This arm carries one motor of a folding drone and swings on its body. Datum: hub top on the hinge axis; x to the motor, z up along the rotor shaft, y forward.

- Hinge axis: leans 3.9° toward −x and 5.2° toward +y. Upper socket: 6.2 mm at z 0, narrowing 7.5° a side.
- Motor at x 75: 16.6 mm base at z −0.5, four M1.6 threads on a 9 mm circle. Three 0.8 mm leads run inside and leave along the hinge axis. A sleeve 1.3 mm thick binds them from 4.5 to 9.5 mm off that axis, centred 2.9 mm below the hub's top face, and is gripped between arm and cover.
- A cover below carries lower pivot and foot; its 1.4 mm screws enter the arm's bosses at x 28, 58, 83.6 and z −6.5, −5.2, −6.3.
- A 2.6 mm square plunger slides out of the hub's back, 4.9 mm down.
- Guard prongs enter from the outer end to x 71.2, at y ±4.9 to 7.0, below z −3.2, with 0.5 mm barbs.
- Loads: 5 N up at x 78; 0.6 N·m about the hinge.
- 200,000 a year.

With leads inside and a cover below, the natural shape is a channel open downward. It is moulded in ABS in a two-plate mould. The walls are 1.2 mm, but 1.4 mm in the beam's roof and 1.5 mm round the hub, and the beam is 9 mm wide at the neck and 11 mm beyond it.

The landing load gives 5 × 72 = 360 N·mm at the neck. The channel alone then sees about 20 MPa, half of what ABS bears, without counting on the cover.

The hinge leans 6.5° to the mould's opening. Hub, trunnion and plunger notch therefore taper 7.5°, so they still release. The trunnion is 6.0 mm at its root and has a 3.7 mm bore for the leads, which twist on the axis as the arm folds.

The motor sits on a floor with four 1.8 mm holes, inside a raised rim. Bosses take the cover's screws. Two notches in the seat's wall admit the guard's prongs, and a small catch behind each holds the barb.

CAD program (CadQuery, mm):

```python
"""Rear right arm."""

import math
import cadquery as cq

WALL, RIB = 1.2, 1.0
DRAFT, CORE_DRAFT = 1.0, 0.7
PLAY = 0.1
SMALL_PILOT = 1.1
SMALL_BOSS = 3.2
REAR_OPEN = 36.5
REAR_ARM = 75
REAR_LEAN = 6.5  # the rear motors sink as they fold, and pass under the front arms
HUB_R, HUB_H, HUB_CONE, HUB_WALL = 5.0, 7.5, 7.5, 1.5
TRUNNION_D = 6.0
TRUNNION_H = 1.3
LEAD_BORE = 3.7
NECK_HALF, BEAM_HALF, BEAM_TOP, BEAM_LOW = 4.5, 5.5, 4.0, -9.6
SEAT_R, SEAT_RIM, SEAT_FLOOR, SEAT_LOW = 11.0, 1.3, -0.5, -7.5
COVER_SCREWS, TIP_SCREW = (28, 17), 8.6  # from the hinge, from the motor, and beyond the motor
DETENT_Z = -4.9
DETENT_W = 2.6
DETENT_H = 2.6
DETENT_FLANGE = (-3.1, -2.1)
BASE_D = 16.6
MOTOR_BOLT_R = 4.5
PRONG_TIP, PRONG_Y, PRONG_TOP, PRONG_BARB, CATCH_X = -3.8, (4.9, 7.0), -3.2, 0.5, (0.0, 1.2)  # two prongs that plug into the motor's seat
MOTOR_LEAD_Z = -2.9
SLEEVE_X = (4.5, 9.5)
SLEEVE_T = 1.3


def tan(degrees):
    return math.tan(math.radians(degrees))


LEANING = (tan(REAR_LEAN) * math.sin(math.radians(REAR_OPEN)), tan(REAR_LEAN) * math.cos(math.radians(REAR_OPEN)))

# the hinge's frame in an arm whose hub rises by LEANING = (along, across)
HINGE = cq.Plane(origin=(0, 0, 0), xDir=(1, 0, LEANING[0]), normal=(-LEANING[0], -LEANING[1], 1))


def post(x, d, root, tip, draft=CORE_DRAFT):
    """A boss or cored hole along z: d across at the tip, wider toward the root."""
    height = abs(tip - root)
    return cq.Solid.makeCone(d / 2 + height * tan(draft), d / 2, height, cq.Vector(x, 0, root), cq.Vector(0, 0, tip - root))


def rib(x0, x1, y0, y1, root, tip, draft=CORE_DRAFT, plane="XY"):
    """A rib, pad or pocket: the outline is its tip, and it widens toward its root."""
    length, width = abs(x1 - x0), abs(y1 - y0)
    grown = 2 * abs(tip - root) * tan(draft)
    return (
        cq.Workplane(plane)
        .workplane(offset=root)
        .center((x0 + x1) / 2, (y0 + y1) / 2)
        .rect(length + grown, width + grown)
        .workplane(offset=tip - root)
        .rect(length, width)
        .loft(ruled=True)
    )


def hub_radius(z):
    return HUB_R - z * tan(HUB_CONE)


def hub_cone(radius, top, bottom):
    """A cone about the hinge, of that radius at its top, steep enough to leave the mould though the hinge leans."""
    height = top - bottom
    return cq.Solid.makeCone(radius + height * tan(HUB_CONE), radius, height, HINGE.zDir * bottom, HINGE.zDir)


def arm_rows(length, lean):
    """x, half width, top, bottom, crown, slope across."""
    rise = 16 * lean[0]
    return [
        (0, NECK_HALF, -0.15, -HUB_H, 0.7, lean[1]),
        (10, NECK_HALF, 10 * lean[0] - 0.15, 10 * lean[0] - HUB_H, 0.7, lean[1]),
        (16, 5.1, rise - 0.15, rise - HUB_H, 0.9, lean[1]),
        (22, BEAM_HALF, rise + 1.1, rise / 2 + BEAM_LOW + 0.4, 1.9, 0),
        (26, BEAM_HALF, rise + 1.4, rise / 2 + BEAM_LOW, 1.9, 0),
        (length - 12.5, BEAM_HALF, BEAM_TOP, SEAT_LOW, 1.9, 0),
        (length - 9.2, BEAM_HALF, SEAT_RIM - 0.2, SEAT_LOW, 0.5, 0),
        (length - 6, BEAM_HALF, SEAT_RIM - 0.4, SEAT_LOW, 0.5, 0),
    ]


def beam_section(x, half, top, bottom, crown, slope):
    """Drafted sides, a small chamfer and a crowned top; it runs on below the arm's bottom."""
    edge, low = half - (top - crown - bottom) * tan(DRAFT), bottom - 3
    right = [(half + 3 * tan(DRAFT), low), (edge, top - crown), (edge - 0.7, top - 0.55 * crown)]
    left = [(-y, z) for y, z in right]
    points = [cq.Vector(x, y, z + slope * y) for y, z in left[::-1] + right]
    lines = [cq.Edge.makeLine(a, b) for a, b in zip(points, points[1:])]
    crest = cq.Edge.makeThreePointArc(points[-1], cq.Vector(x, 0, top), points[0])
    return cq.Wire.assembleEdges([*lines, crest])


def arm_bottom(length, lean, x):
    rows = arm_rows(length, lean)
    return next(a[3] + (b[3] - a[3]) * (x - a[0]) / (b[0] - a[0]) for a, b in zip(rows, rows[1:]) if a[0] <= x <= b[0])


def under_arm(length, lean, lift):
    """All that lies below the arm's underside, raised by lift."""
    rows = [(-14, -14 * lean[0] - HUB_H, lean[1]), *[(r[0], r[3], r[5]) for r in arm_rows(length, lean)[2:6]], (length + 25, SEAT_LOW, 0)]
    sections = [
        cq.Wire.makePolygon(
            [cq.Vector(x, -25, z + lift - 25 * s), cq.Vector(x, 25, z + lift + 25 * s), cq.Vector(x, 25, -60), cq.Vector(x, -25, -60)],
            close=True,
        )
        for x, z, s in rows
    ]
    return cq.Solid.makeLoft(sections, True)


def arm_form(length, lean, wall=0.0):
    """The arm's outside; with a wall, the room in it."""
    rows, floor = arm_rows(length, lean), SEAT_FLOOR - wall
    if wall:
        rows = [(x, half - wall, top - wall - 0.2, *rest) for x, half, top, *rest in rows[:5]]
        rows[0] = (1, *rows[0][1:])
        rows += [
            (length - 13.5, BEAM_HALF - wall, BEAM_TOP - wall - 0.2, SEAT_LOW, 1.5, 0),
            *[(length - x, BEAM_HALF - wall, floor - 0.2, SEAT_LOW, 0.4, 0) for x in (9.8, 6)],
        ]
    beam = cq.Solid.makeLoft([beam_section(*row) for row in rows], True)
    hub = hub_cone(hub_radius(-wall) - wall * HUB_WALL / WALL, -wall, -HUB_H - 2)
    seat = post(length, 2 * (SEAT_R - 0.1 - wall), SEAT_LOW - 2.5, floor if wall else SEAT_RIM)
    return cq.Workplane(obj=beam).union(hub).union(seat)


def cover_screws(length):
    return [COVER_SCREWS[0], length - COVER_SCREWS[1]]


COVER_BOSS = 2.5


def detent_way():
    """The notch in the back of the hub that guides the plunger."""
    half = DETENT_W / 2 * (1 - tan(HUB_CONE)) + PLAY
    return rib(-8, DETENT_FLANGE[0] + 0.5, -half, half, -HUB_H - 1, DETENT_Z + DETENT_H / 2 + PLAY, HUB_CONE, HINGE)


def arm(length, lean):
    """An inverted channel from the hub to the motor's seat."""
    part = (
        arm_form(length, lean)
        .union(hub_cone(TRUNNION_D / 2 - TRUNNION_H * tan(HUB_CONE), TRUNNION_H, -0.5))
        .cut(arm_form(length, lean, WALL))
        .cut(under_arm(length, lean, WALL))
        .cut(detent_way())
        .cut(hub_cone(LEAD_BORE / 2, TRUNNION_H + 0.1, -WALL - 0.5))
    )

    # a rib that grips the leads' sleeve against the cover
    part = part.union(rib(SLEEVE_X[0] + 0.2, SLEEVE_X[0] + 0.2 + RIB, -2, 2, -WALL + 0.3, MOTOR_LEAD_Z + SLEEVE_T / 2, HUB_CONE, HINGE))

    # motor seat, with its screw holes and the way for the leads
    seat = cq.Workplane("XY", origin=(length, 0, SEAT_FLOOR))
    part = (
        part.cut(post(length, BASE_D + 2.4, SEAT_RIM + 2, SEAT_FLOOR, 3))
        .cut(seat.circle(2.2).extrude(-2.2))
        .cut(cq.Workplane("XY", origin=(length, 0, SEAT_FLOOR)).polarArray(MOTOR_BOLT_R, 45, 360, 4).circle(0.9).extrude(-2.2))
        .cut(cq.Workplane("XY", origin=(length - 7.4, 0, SEAT_FLOOR)).rect(3.4, 3.6).extrude(-2.2).edges("|Z").fillet(0.6))
    )

    # bosses for the cover
    for x, top in zip(cover_screws(length), (16 * lean[0] + 0.7, BEAM_TOP - 1.0)):
        face = arm_bottom(length, lean, x) + COVER_BOSS
        part = part.union(post(x, SMALL_BOSS, top, face)).cut(post(x, SMALL_PILOT, face, top - 1.0, 0.5))
    part = part.union(post(length + TIP_SCREW, SMALL_BOSS, SEAT_FLOOR - RIB, SEAT_LOW + WALL))
    part = part.cut(post(length + TIP_SCREW, SMALL_PILOT, SEAT_LOW + WALL, SEAT_FLOOR - WALL, 0.5))

    # for each of the guard's prongs a notch in the skirt, a rib above its tip and a catch for its barb
    for s in (1, -1):
        part = (
            part.cut(rib(length + 5, length + SEAT_R + 1, s * (PRONG_Y[0] - PLAY), s * (PRONG_Y[1] + PLAY), SEAT_LOW, PRONG_TOP + PLAY, 2))
            .union(rib(length + PRONG_TIP + 0.4, length + CATCH_X[1] - 0.1, s * (PRONG_Y[0] + 0.4), s * (PRONG_Y[1] - 0.4), SEAT_FLOOR - RIB, PRONG_TOP + PLAY))
            .union(rib(length + CATCH_X[0], length + CATCH_X[1], s * (PRONG_Y[1] - PRONG_BARB), s * (SEAT_R - 0.8), SEAT_FLOOR - RIB, SEAT_LOW + WALL + PLAY))
        )
    return part


result = arm(REAR_ARM, LEANING).mirror("XZ")
```
